An inductive switch tells a pallet shuttle that its lifting slider has reached the end of its stroke. There is one switch on the right and one on the left. Design what holds them.

- Switch: M8 x 1 barrel, threaded over its front 32 mm, with two thin nuts 13 across flats. It lies level.
- The floor has two M4 threads, 16 mm apart across the switch's axis, symmetrical to it.
- The switch's face must stand 38.5 mm in front of the line through these threads, 2 mm from the passing slider. It senses up to 3 mm.
- The axis is 50 mm above the floor on the right and 68 mm on the left.
- The gap must be adjustable.
- No load but the cable's weight and the shuttle's shaking.
- 400 a year, preferably one drawing for both sides.

A folded angle does this: 2 mm DC01, cut by laser with all its holes and bent once. It is 30 wide and 78 high, with a 30 mm foot.

The upright leg has two 8.4 mm holes, at 50 and 68 mm. Each side uses one of them, so a single piece serves both. The switch is clamped between its two nuts, and turning them sets the 2 mm gap.

The foot points away from the slider. Its two 4.5 mm holes lie 20 mm behind the leg's front face, so the switch stands out 18.5 mm. That leaves room for the front nut and uses the threaded part of the barrel. The screws are far enough from the 2 mm inner bend for their heads to lie flat.

The model, in CadQuery:

```python
"""Switch bracket. z = 0 is the top of the floor, and y = 0 the leg's front face,
20 in front of the line through the floor's threads. The switch looks toward -y."""

import cadquery as cq

CLEAR = {3: 3.4, 4: 4.5, 5: 5.5, 6: 6.6, 8: 9, 10: 11}  # clearance holes
SHEET, BEND = 2, 2  # thickness and inner bend radius
FLOOR_TOP = 38
SWITCH = 8
SWITCH_Z = {1: 88, -1: 106}  # right and left; like FLOOR_TOP, counted from the shuttle's zero height
BRACKET = (30, 30, 78)


def make_switch_bracket():
    wide, foot, high = BRACKET
    bend = BEND + SHEET
    return (
        cq.Workplane("YZ")
        .moveTo(0, high)
        .lineTo(0, bend)
        .tangentArcPoint((bend, 0), relative=False)
        .lineTo(foot, 0)
        .lineTo(foot, SHEET)
        .lineTo(bend, SHEET)
        .tangentArcPoint((SHEET, bend), relative=False)
        .lineTo(SHEET, high)
        .close()
        .extrude(wide / 2, both=True)
        .copyWorkplane(cq.Workplane("XY", origin=(0, foot - 10, SHEET)))
        .rarray(wide - 14, 1, 2, 1)
        .hole(CLEAR[4], SHEET)
        .copyWorkplane(cq.Workplane("XZ"))
        .pushPoints([(0, z - FLOOR_TOP) for z in SWITCH_Z.values()])  # one piece serves both sides
        .hole(SWITCH + 0.4, SHEET)
    )


result = make_switch_bracket()
```
